A small air cylinder steers an abrasive belt by pushing to and fro about once a second. Its rear end must hang on a ball-jointed rod end; this part joins the two.

Datum: centre of the ball; z along the cylinder, x along the pivot pin.

- Cylinder: its rear face is 62 mm square, at z = 28, with M6 threads 14 mm deep at x, y = ±24.
- Rod end: ball 16 mm wide with a 12 mm hole; eye 30 mm in diameter and 12 mm thick.
- The rod end's shank leaves along y, within about 12°, for the cylinder tilts as the belt stretches. It thickens from 11 mm at 13 mm from the centre to 17.5 mm at 19 mm.
- The pin must not turn in this part; the ball does the turning.
- Load: 1,180 N, reversing, without rattle.
- 300 a year.

Reversing load and no rattle call for one solid piece with a close gap. I mill it from an S235 block: a flange 62 mm square and 8 mm thick with two ears.

The ears stand 16.1 mm apart, so the 16 mm ball has 0.05 mm at each side. They are 32 mm wide. Much wider, and they would foul the shank where it swells. The flange starts 20 mm from the pin, 5 mm clear of the eye.

Each ear is nearly 8 mm thick. The pin presses on it with 1,180 / (2 × 12 × 7.95) = 6 MPa, so the hole won't wear oval. It is reamed through both ears at once, to 12 mm, for a pin that fits tight.

Four M6 screws go through the flange at ±24 mm, where their heads clear the ears by 3 mm.

The model, in OpenSCAD:

```openscad
// Clevis.

$fn = 96;

CLEAR_6 = 6.6;  // ISO 273, medium
SIDES = [-1, 1];
TRACK_BODY = [28, 73];
TRACK_SQUARE = 62;
CLEVIS_T = 8;
TRACK_SCREWS = [for (a = SIDES, b = SIDES) [a * 24, b * 24]];

base = TRACK_BODY[0] - CLEVIS_T;
eps = 0.01;

module plate() {
    translate([0, 0, base])
        linear_extrude(CLEVIS_T)
            offset(r = 4)
                square(TRACK_SQUARE - 2 * 4, center = true);
}

// An ear across X, with its lower corners rounded; it runs eps into the plate.
module ear(from, to) {
    translate([from, 0, 0])
        rotate([90, 0, 90])
            linear_extrude(to - from)
                hull() {
                    for (s = SIDES)
                        translate([s * (16 - 14), -17 + 14])
                            circle(r = 14);
                    translate([-16, 0])
                        square([32, base + eps]);
                }
}

difference() {
    union() {
        plate();
        ear(-16, -8.05);
        ear(8.05, 16);
    }

    rotate([0, 90, 0])
        cylinder(d = 12, h = 2 * (16 + eps), center = true);

    for (p = TRACK_SCREWS)
        translate([p[0], p[1], base - eps])
            cylinder(d = CLEAR_6, h = CLEVIS_T + 2 * eps);
}
```
